A link with two cheeks swings on a pin through the thigh bar of an exoskeleton's knee. Bearings are needed between pin and bar, one from each side, and they must also keep the link central.

- Bar: 10 mm thick, with an 8 mm reamed hole right through.
- Pin: 5.96 mm, steel, carried by the cheeks.
- Cheeks: inner faces 14 mm from the bar's mid-plane.
- Motion: about 78° to and fro with each full bend, at walking pace.
- Load: 1.2 kN on the pin, shared by the two sides.
- Open to room dust; greased at assembly.
- Eight a year.

There is 9 mm between the bar's face and the cheek. A plain bush would leave the pin unsupported there, so this one has a collar 8.9 mm long that fills the gap, with 0.1 mm of play a side. The collar also locates the link sideways.

The body is 4.8 mm long, so two fit in the 10 mm bar without touching. It is turned to 8.03 mm for a press fit in the 8 mm hole, with a chamfered end to start it straight. The collar is 11 mm across, which leaves a 2.5 mm wall where the bar no longer supports it.

Phosphor bronze runs well on a greased steel pin at slow swings. Counting only the length inside the bar, the pressure is 600 N / (4.8 × 6 mm) = 21 MPa. Pressing closes the 6 mm bore slightly, so a hand reamer goes through afterwards.

CAD program (build123d, mm):

```python
"""Long knee bush."""

from build123d import *

PRESS_FIT = 0.03
END_PLAY = 0.1
BAR_T = 10
KNEE_PIN_D = 6
KNEE_BUSH_D = 8
KNEE_BUSH_L = 4.8
KNEE_COLLAR_D = 11
CHEEK_IN = 14


def half_section(*points):
    """A turned piece's half section from (diameter, z) points."""
    with BuildSketch(Plane.XZ) as face:
        Polygon(*[(d / 2, z) for d, z in points], align=None)
    return face.sketch


def bush(bore, d, length, flange_d=0, flange_t=0):
    """The flange's seat is z = 0; the body, a press fit, points to -z. Pressing closes the bore by 0.02: the fitter passes a hand reamer through."""
    d += PRESS_FIT
    flange = [(d, 0), (flange_d, 0), (flange_d, flange_t)] if flange_t else [(d, 0)]
    with BuildPart() as part:
        revolve(half_section((bore, -length), (d - 0.6, -length), (d, 0.6 - length), *flange, (bore + 0.6, flange_t), (bore, flange_t - 0.3)), Axis.Z)
    return part.part


collar = CHEEK_IN - BAR_T / 2

result = bush(KNEE_PIN_D, KNEE_BUSH_D, KNEE_BUSH_L, KNEE_COLLAR_D, collar - END_PLAY)
```
